A fan's only control is a small switch inside its round housing. This part carries the finger's push to it. Datum: the tip of the switch's stem, with outward positive.

- Stem: round, 3.5 mm across, standing 5.75 mm out of the switch's body. It moves 0.25 mm at 1.6 N.
- The housing's wall has an 8.8 mm hole in line with the stem. At the hole's middle the wall lies from about 1.25 to 3.4 mm outward. Inside it is curved, with a radius of about 39.1 mm.
- The hole is split across its middle: one half belongs to a cover that is fitted after this part.
- The part must be easy to find by touch, must not stick, and must not fall out even if it is loose on the stem.
- Skin contact, 0 to 40 °C.
- Yearly: 200,000.

With only 0.25 mm of travel, the button has to stand proud to be felt, so its top is at 5.65 mm, 2.25 mm above the wall. An 8 mm body leaves 0.4 mm all round in the hole, enough not to bind if the switch sits a little off.

It is moulded in ABS and pressed over 4.5 mm of the stem. That leaves 1.25 mm to the switch's body, five times the travel. The bore is 0.06 mm smaller than the stem. This is less than the scatter of both parts, so some buttons will be loose, and I don't rely on the fit. A 10 mm flange inside the wall holds the button instead; the split hole lets it be placed before the cover closes. The flange is 1 mm thick and stays about 0.4 mm off the curved wall at its closest.

A step in the bore meets the stem's tip and takes the push. Beyond it a narrower core keeps the top 1.8 mm thick, against sink marks. The top edge is rounded by 0.8 mm.

The part in CadQuery (millimetres):

```python
"""Button. A cap that is pressed onto the switch's stem, whose tip lies at z = 0. It runs clear in its hole, and its flange keeps it in the pod."""

import cadquery as cq

POD_R = 41.5
SWITCH_Y = 29.5
STEM_D = 3.5
STEM_L = 8.35
BUTTON_D, BUTTON_GRIP, BUTTON_PROUD, BUTTON_FLANGE_D, BUTTON_FLANGE_T = 8, 4.5, 2, 10, 1

r, bore, top = BUTTON_D / 2, STEM_D / 2 - 0.03, POD_R + BUTTON_PROUD - SWITCH_Y - STEM_L
flange, face = BUTTON_FLANGE_D / 2, BUTTON_FLANGE_T / 2

button = (
    cq.Workplane("XZ")
    .polyline([
        (0, top - 1.8), (bore - 0.45, top - 1.8), (bore - 0.4, 0), (bore, 0),
        (bore, 0.5 - BUTTON_GRIP), (bore + 0.4, -BUTTON_GRIP), (r - 0.8, -BUTTON_GRIP),
        (r - 0.7, -face), (flange, -face), (flange - 0.02, face), (r, face),
        (r - 0.1, top), (0, top),
    ])
    .close()
    .revolve(360, (0, 0, 0), (0, 1, 0))
    .faces(">Z").edges().fillet(0.8)
)

result = button
```
